- Closes one of two wide filler necks on a drone's spray tank. Opened many times a day in wet gloves; 4,000 a year.
- Datum: the neck's rim, 123.4 mm bore.
- Below the rim the neck has a plain nose, 133.8 mm across and 6 mm long, then a 138 x 3 mm thread to 28 mm, where the tank begins.
- A flat rubber gasket, 135.1 mm outside and 2 mm thick, seals on the rim at 1.7 mm. It must stay in the cap when that is taken off.
- A press-in breather valve needs an 8 mm hole through 3 mm, so that the tank can empty.
- Pesticides, liquid fertiliser, sun, daily hosing.

Gloved hands need a large, coarse grip, so the cap is 153 mm across with 24 ribs round its skirt. Polypropylene resists the chemicals and moulds cheaply. Plain grades turn brittle in the sun, so this one must be black and UV-stabilised.

A moulded thread this size would need an unscrewing core. I mould a plain tapered bore instead, then bore and thread it in one setting. The thread runs 20.5 mm up from the mouth and engages the neck for about 17 mm, nearly six turns. That is slow to open but hard to cross.

Above the thread, 4.3 mm of bore stays at 134.8 mm. The neck's plain nose is guided by it. A 135.1 mm gasket would press into that bore by only 0.3 mm, less than a rubber ring this size varies, and could drop out or stay on the neck. So the same setting also cuts a groove right under the top, 137.5 mm across and 2.2 mm high. I ask the gasket's designer for 137 mm outside instead of 135.1 mm, so that the bore's edge holds it by 1.1 mm all round. The top is 3 mm thick with the valve's hole in its middle. The skirt ends 27 mm below the gasket's seat, 2.7 mm short of the tank, so the gasket always closes first.

CAD program (CadQuery, mm):

```python
"""Filler cap, top up. z = 0 is the face that presses the gasket, 1.7 mm above the neck's rim when closed."""

import cadquery as cq

DRAFT = 0.7
NECK_D = 138
CAP_D = 153
CAP_H = 30
NECK_PITCH = 3
GROOVE_D = 137.5  # holds a gasket 137 mm across
GROOVE_H = 2.2


def thread_core(d, pitch):
    return round(d - 1.08 * pitch, 1)


def grip_ribs(count, r0, r1, width, z0, z1):
    return (
        cq.Workplane("XY", origin=(0, 0, z0))
        .polarArray((r0 + r1) / 2, 0, 360, count)
        .rect(r1 - r0, width)
        .extrude(z1 - z0, taper=DRAFT)
    )


def nut_bore(d, pitch, mouth, floor, threaded):
    """From the floor to the mouth, bored and threaded."""
    core = thread_core(d, pitch) / 2
    return [(core, floor), (core, mouth + threaded), (d / 2, mouth + threaded), (d / 2, mouth)]


CAP_THREAD = CAP_H - 9.5

cap = (
    cq.Workplane("XZ")
    .polyline([
        (4, 0),
        (GROOVE_D / 2, 0),
        (GROOVE_D / 2, -GROOVE_H),
        *nut_bore(NECK_D, NECK_PITCH, 3 - CAP_H, -GROOVE_H, CAP_THREAD),
        (NECK_D / 2 + 3.05, 3 - CAP_H),
        (NECK_D / 2 + 3.3, 0),
        (CAP_D / 2, 0),
        (CAP_D / 2 - 0.1, 3),
        (4, 3),
    ])
    .close()
    .revolve(360, (0, 0, 0), (0, 1, 0))
)
cap = cap.union(grip_ribs(24, NECK_D / 2 + 1.5, CAP_D / 2 - 1.5, 2.6, 0, 4 - CAP_H))

result = cap
```
